A folding propeller's two blades hinge between a hub body and this upper member, which ties the tops of both hinges together. Datum: its underside, z = 0, centred on the shaft.

- Hinges at x = ±31. At each, a steel sleeve of 7.96 mm stands up to z = 2 and must be held sideways.
- An M4 screw through each sleeve presses the part down with about 2.5 kN; its head is 7.6 mm across.
- It also rests on two posts of the hub body, at x = ±17.7 to ±20.1, y = ±8.5.
- Washers, 13 mm across, bear on the underside round each sleeve.
- At 6,465 rpm each sleeve pulls outward with 1.1 kN, in opposite directions.
- It spins in rain and chemicals, so it should be light and symmetrical.
- It comes off whenever blades are changed.
- 6,000 a year.

This is a tie bar: two pulls of 1.1 kN, opposed, stretch it between the hinges. A forging in 6061-T6 suits that, with the outline and pockets pressed to shape. The underside, slot, holes and sleeve seats are then milled in one set-up, so the hinge spacing is true.

It is 75 mm long and 4 mm thick. Seats 8 mm across and 2 mm deep hold the sleeves, and 4.2 mm holes above them pass the screws. The plate is widest, about 18 mm, at the posts.

Between the posts it narrows to a waist of 8.4 mm with a slot of 22.6 × 4 mm through it. About 16 mm² remain: 1,100 / 16 = 69 MPa, plus up to some 100 MPa of bending, as the pull acts 1 mm below mid-thickness. The yield is about 276 MPa. The slot and two pockets, 2.2 mm deep, save mass. The sides lean inward toward the top, for release from the die.

The part in build123d (millimetres):

```python
"""Hub plate."""

from build123d import *

PIVOT_X = 31
PLATE_T, PLATE_SLOT = 4, (22.6, 4)
PLATE_FOOT = ((12.5, 4.2), (19, 9.2), (35, 6.4), (37.5, 4))
PLATE_TOP = ((13, 3.8), (19, 6.6), (34.6, 4.6), (36.2, 3))
SLEEVE_D = 8
SLEEVE_IN_PLATE = 2
PLATE_HOLE_D = 4.2


def both_sides(half):
    """An outline, anticlockwise, from its half at +y, which is given with x rising."""
    return [(x, -y) for x, y in half] + list(half[::-1])


def pins(places, d, z0, z1, draft=0.0):
    """Round bodies from z0, where they are d across, to z1."""
    with BuildPart() as body:
        with BuildSketch(Plane.XY.offset(z0)):
            with Locations(*places):
                Circle(d / 2)
        extrude(amount=z1 - z0, taper=draft)
    return body.part


PIVOTS = [(PIVOT_X, 0), (-PIVOT_X, 0)]


def plate_plan(half, z, inset=0.0):
    with BuildSketch(Plane.XY.offset(z)) as plan:
        half = [(x - inset * (x > PIVOT_X), y - inset) for x, y in half]
        Polygon(*both_sides([(-x, y) for x, y in half[::-1]] + half), align=None)
        fillet(plan.vertices(), 2)
    return plan.sketch


def plate_forging(stock=0.0):
    with BuildPart() as plate:
        loft([plate_plan(PLATE_FOOT, -stock), plate_plan(PLATE_FOOT, PLATE_T / 2, 0.2), plate_plan(PLATE_TOP, PLATE_T)], ruled=True)
        with BuildSketch(Plane.XY.offset(PLATE_T)) as pockets:
            Polygon(*both_sides([(14.6, 3), (18.5, 5), (25.8, 4)]), align=None)
            fillet(pockets.vertices(), 1.6)
            mirror(about=Plane.YZ)
        extrude(amount=-2.2, taper=5, mode=Mode.SUBTRACT)
    return plate.part


with BuildPart() as plate:
    add(plate_forging())
    add(pins(PIVOTS, PLATE_HOLE_D, 0, PLATE_T), mode=Mode.SUBTRACT)
    add(pins(PIVOTS, SLEEVE_D, 0, SLEEVE_IN_PLATE), mode=Mode.SUBTRACT)
    with BuildSketch():
        SlotOverall(*PLATE_SLOT)
    extrude(amount=PLATE_T, mode=Mode.SUBTRACT)

result = plate.part
```
